- Holds one half of a power connector on the axis of a drone's plug-in arm joint, so that the halves meet blind as the arm goes in.
- Sits in a 30 mm aluminium bore, against a step that narrows it to 27 mm on the body's side and 25 mm on the arm's side.
- Connector body: 15.6 x 8 mm, centred on the bore; the two corners at one end of its long side are bevelled by 2.7 mm.
- Force: 60 N along the axis, both when plugging and unplugging.
- Electrical: 22 V and up to 17 A in the connector; the bore is metal.
- Two per joint, six joints, 100 aircraft: 1,200 a year.

The joint needs an insulating bulkhead that can't shift. A 3 mm disc of phenolic laminate does that, and routing many from one sheet suits 1,200 a year without a mould.

The disc is 29.9 mm across and its window 15.7 x 8.1 mm, which leaves a 0.05 mm glue line all round, except at the connector's two bevels. The glue carries the plugging force: 60 N over the 92 mm² that the relieved corners and the bevels leave in the window is 0.7 MPa, and less at the rim. The step in the bore backs the disc in one direction.

A round cutter can't leave square corners, and the connector's two square corners would ride on the radii. Each corner is therefore relieved with a 1.1 mm radius. At least 5.9 mm of laminate remains between window and rim. The disc is the same on both sides of the joint; bonding the halves in while they are mated lines them up.

The model, in CadQuery:

```python
"""Plug holder. A bulkhead in socket and spigot for each half of the arm's connector; the halves are bonded in while mated."""

import math
import cadquery as cq

CORNER_RELIEF = 1.1
BOND = 0.05  # glue line
ROOT_BORE = 30
ROOT_PLUG = (15.6, 8, 20)  # XT60I
PLUG_HOLDER_T = 3


width, height = ROOT_PLUG[0] + 2 * BOND, ROOT_PLUG[1] + 2 * BOND
# Frees the inside corners from the cutter's radius
inset = (CORNER_RELIEF - 0.1) * math.cos(math.radians(45))

holder = (
    cq.Workplane("XY")
    .circle(ROOT_BORE / 2 - BOND)
    .extrude(PLUG_HOLDER_T)
    .faces(">Z")
    .workplane()
    .rect(height, width)
    .cutThruAll()
    .faces(">Z")
    .workplane()
    .rect(height - 2 * inset, width - 2 * inset, forConstruction=True)
    .vertices()
    .circle(CORNER_RELIEF)
    .cutThruAll()
)

result = holder
```
